- Holds a ring-shaped circuit board above a motor's winding, and makes sure that board and nose piece only go together one way, and meet the stator only where its winding's leads suit the board.
- Datum: the stator's insulated end face, on the axis, plus upwards.
- Stator: three half-round notches, 2 mm across, centred on a 35.9 mm rim, at 60°, 180° and 300°.
- Winding: up to +3.2, within 32 mm across. It repeats every 120°, leads included, so the board may sit in any of three positions on the stator. At least 1 mm of resin must fit between it and the board.
- Board: 33.5 mm across, 1.2 mm thick, with a 3.2 mm round notch centred at 17.3 mm radius, 0°.
- Case round it: 36 mm bore.
- Nose piece: a ring comes down to +6.3, with a slot 3.2 mm wide at 0° that is open up to +8.3.
- It sees hand soldering nearby, then vacuum potting, then about 85 °C in service. It must insulate.
- 2,000 a year; there is money for one small dedicated tool.

Everything here is location, so one moulding carries all of it and nobody has to measure angles at the bench. PBT-GF30 insulates, stands a nearby iron and keeps its size at 85 °C.

The ring is 35.7 mm across, to drop into the 36 mm bore. Its seat is 4.4 mm up, which leaves 1.2 mm over the winding for resin. The board lies on a narrow ledge with 0.1 mm of play round it, inside a rim that ends at +5.6, below the nose piece.

Three lugs, 1.8 mm across and 1.5 mm long, reach down into the stator's notches. They go in at three positions, 120° apart, and as the winding repeats at the same angle, each is right. At 0° a 3 mm key rises through the board's notch to +7.8 and stands 1.5 mm into the nose piece's slot; a chamfer on top helps it find the way in blind.

The mould parts at the ring's foot. The outside leans by 1°, the key by half that and the bore by about 5°. Lugs and bore release one way, seat and key the other, with no slides.

The part in build123d (millimetres):

```python
"""Board carrier."""

import functools
import math
from build123d import *

LEAD_IN = 0.3
CAN_BORE = 36
KEY_SLOT_W = 3.2  # in the spigot, for the board carrier's key
STATOR_D = CAN_BORE - 0.1
NOTCH_ANGLES = (60, 180, 300)  # in the rim, behind teeth; the winding repeats every 120 degrees as well
NOTCH_D = 2
CARRIER_D = 35.7
CARRIER_BORES = (32.8, 32)  # at its foot, at the board's seat
CARRIER_H = 4.4  # to the seat: 1.2 of resin lies between the winding and the board
CARRIER_DRAFT = 1
CARRIER_LUG = (NOTCH_D - 0.2, 1.5)  # across, long
KEY_D = KEY_SLOT_W - 0.2
KEY_R = 17.3
KEY_H = 3.4  # above the seat
BOARD_D = 33.5
BOARD_PLAY = 0.1  # all round
BOARD_T = 1.2


def polar(radius, angle, z):
    return Vector(radius * math.cos(math.radians(angle)), radius * math.sin(math.radians(angle)), z)


def ring_of(radius, angles, z=0):
    return [polar(radius, angle, z) for angle in angles]


@functools.cache
def make_board_carrier():
    """z = 0 stands on the coated stack; the key lies on +x."""
    lean, seat_r, rim_z = math.tan(math.radians(CARRIER_DRAFT)), BOARD_D / 2 + BOARD_PLAY, CARRIER_H + BOARD_T
    with BuildPart() as carrier:
        with BuildSketch(Plane.YZ):
            Polygon((CARRIER_BORES[0] / 2, 0), (CARRIER_D / 2, 0), (CARRIER_D / 2 - rim_z * lean, rim_z), (seat_r + BOARD_T * lean, rim_z),
                    (seat_r, CARRIER_H), (CARRIER_BORES[1] / 2, CARRIER_H), align=None)
        revolve(axis=Axis.Z)
        with BuildSketch(Plane.XY.offset(CARRIER_H)):
            with Locations((KEY_R, 0)):
                Circle(KEY_D / 2)
            Circle(CARRIER_D / 2 - 2 * rim_z * lean, mode=Mode.INTERSECT)
        extrude(amount=KEY_H, taper=CARRIER_DRAFT / 2)
        chamfer(carrier.faces().sort_by(Axis.Z)[-1].edges(), LEAD_IN)
        with BuildSketch():
            with Locations(*ring_of(STATOR_D / 2, NOTCH_ANGLES)):
                Circle(CARRIER_LUG[0] / 2)
            Circle(CARRIER_D / 2, mode=Mode.INTERSECT)
        extrude(amount=-CARRIER_LUG[1])
    return carrier.part


result = make_board_carrier()
```
